- Job: the body of a belt-driven linear axis. It carries a ball rail inside and is bolted to a machine. 500 a year.
- Datum: middle of the underside. End plates, 60 square, sit 630 apart, each on four M5 on a 49 square centred at height 30.
- Rail: 15 wide, 612 long, seat at height 10. Eleven M4 screws at 60 pitch go into a loose steel strip, 8 × 4, under the seat. Each may pull 3.7 kN.
- Moving inside: blocks 34 wide up to height 34, and a saddle 39 wide from height 30 to 50.5.
- In each end: a belt clamp 35 wide reaches 7.5 in between heights 14.5 and 55.3, and 9.5 in between heights 35 and 51. It carries two buffers for the saddle, 15 across and 20 long, at height 43 and 10 either side of the middle.
- Through the top: a neck 22 wide. A belt 20 wide lies with its back at height 57. A carriage plate passes over at height 62, and its middle, 42 wide, at 60.5.
- Outside: M5 slot nuts to the machine, and M3 hexagon nuts for sensors at height 43.5 on the side.
- Dry, indoors.

Everything inside and outside this beam runs its full length, so I extrude it in 6063-T6 and anodise it. The section is 60 × 60, which leaves 2 mm under the carriage plate. The top is sunk 0.5 mm over a width of 46, so the plate's lower middle clears it by 1 mm.

The hollow is 36 wide round the blocks and widens to 41 for the saddle, 1 mm clear on each side. A 23 mm top slot passes the neck with 0.5 mm a side.

The rail's seat is milled after extrusion, 15.05 wide and 3 deep, so its walls locate the rail. Below it a T-groove holds the steel strip under lips 2.2 thick. The strip is only 4 thick, so it spreads a screw's pull over about 4 + 2 × 4 = 12 mm of each lip. The rail rests on the lips right above the strip, so the pull squeezes them and hardly shears them. Beside its rounded edge, each lip has 1.3 mm of width on the strip. At 3.7 kN a screw, the lips see a pressure of 3,700 / (2 × 1.3 × 12) = 119 MPa. They bear it, as 6063-T6 yields at about 170 MPa.

M5 grooves run along both sides at height 15 and twice underneath. The M3 sensor grooves are 5 deep and leave 4.5 mm of wall beside the hollow. The four corner holes come with the extrusion, and are tapped M5, 13 deep, at each end.

The model, in CadQuery:

```python
"""Beam."""

import math
import cadquery as cq

PITCH = {3: 0.5, 4: 0.7, 5: 0.8, 6: 1}
BEAM_W, BEAM_L, BEAM_R = 60, 630, 2
TOP_SUNK_W, TOP_SUNK = 46, 0.5
SLOT_W, LIP_Z = 23, 55.5
SENSOR_Z, SENSOR_GROOVE = 43.5, (3.2, 1.5, 5.7, 5)  # mouth, lip, width, depth: for ISO 4032 M3 nuts
SIDE_GROOVE_Z, NUT_GROOVE = 15, (5.5, 2, 9, 6.5)  # for M5 slot nuts
FOOT_GROOVE_X = 13.5
ROOM_W, FLOOR_Z, SEAT_Z, SEAT_W = 36, 13, 10, 15.05  # room for the guide, and the rail's seat
BAY_W, BAY_Z = 41, (25, 28, 51.5)  # where the room widens for the saddle and the buffers
STRIP_GROOVE = (4.6, 2.2, 8.5, 7)
DIE_R, ROOM_R = 0.4, 1.5
CORNER_PITCH, CORNER_THREAD = 49, 13
SIDES = (-1, 1)


def four(across, along, middle=0):
    """The corners of a hole pattern."""
    return [(i * across / 2, middle + j * along / 2) for j in SIDES for i in SIDES]


CORNER_SPOTS = four(CORNER_PITCH, CORNER_PITCH, BEAM_W / 2)


def rounded(corners):
    """A sketch through corners (x, y) or (x, y, radius)."""
    points = [c[:2] for c in corners]
    flat = cq.Sketch().polygon(points + points[:1])
    for radius in sorted({c[2] for c in corners if len(c) > 2}):
        spots = [c[:2] for c in corners if c[2:] == (radius,)]
        flat = (
            flat.reset()
            .vertices()
            .filter(lambda v: any(math.dist(v.toTuple()[:2], s) < 1e-4 for s in spots))
            .fillet(radius)
        )
    return flat.reset()


def tee(groove):
    """The corners of a T-groove, as (across, deep)."""
    mouth, lip, width, depth = groove
    half = [(mouth / 2, 0), (mouth / 2, lip), (width / 2, lip), (width / 2, depth)]
    return [(-a, d) for a, d in half] + half[::-1]


def beam_outline():
    """The extruded section."""
    side, top, seat = BEAM_W / 2, BEAM_W - TOP_SUNK, SEAT_W / 2
    half = [*[(FOOT_GROOVE_X + a, d, DIE_R) for a, d in tee(NUT_GROOVE)], (side, 0, BEAM_R),
            *[(side - d, SIDE_GROOVE_Z + a, DIE_R) for a, d in tee(NUT_GROOVE)],
            *[(side - d, SENSOR_Z + a, DIE_R) for a, d in tee(SENSOR_GROOVE)],
            (side, BEAM_W, BEAM_R), (TOP_SUNK_W / 2, BEAM_W), (TOP_SUNK_W / 2 - TOP_SUNK, top),
            (SLOT_W / 2, top, DIE_R), (SLOT_W / 2, LIP_Z, DIE_R), (ROOM_W / 2, LIP_Z, ROOM_R),
            (BAY_W / 2, BAY_Z[2], ROOM_R), (BAY_W / 2, BAY_Z[1], ROOM_R), (ROOM_W / 2, BAY_Z[0], ROOM_R),
            (ROOM_W / 2, FLOOR_Z, ROOM_R), (seat, FLOOR_Z), (seat, SEAT_Z), (STRIP_GROOVE[0] / 2, SEAT_Z),
            *[(-a, SEAT_Z - d, DIE_R) for a, d in tee(STRIP_GROOVE)[1:4]]]
    return half + [(-c[0], *c[1:]) for c in half[::-1]]


back = cq.Workplane("XZ", origin=(0, BEAM_L / 2, 0))
front = cq.Workplane("XZ", origin=(0, -BEAM_L / 2, 0))

beam = (
    back.placeSketch(rounded(beam_outline()))
    .extrude(BEAM_L)
    .cut(back.pushPoints(CORNER_SPOTS).circle((5 - PITCH[5]) / 2).extrude(BEAM_L))
    .cut(back.pushPoints(CORNER_SPOTS).circle(5 / 2).extrude(CORNER_THREAD))
    .cut(front.pushPoints(CORNER_SPOTS).circle(5 / 2).extrude(-CORNER_THREAD))
)

result = beam
```
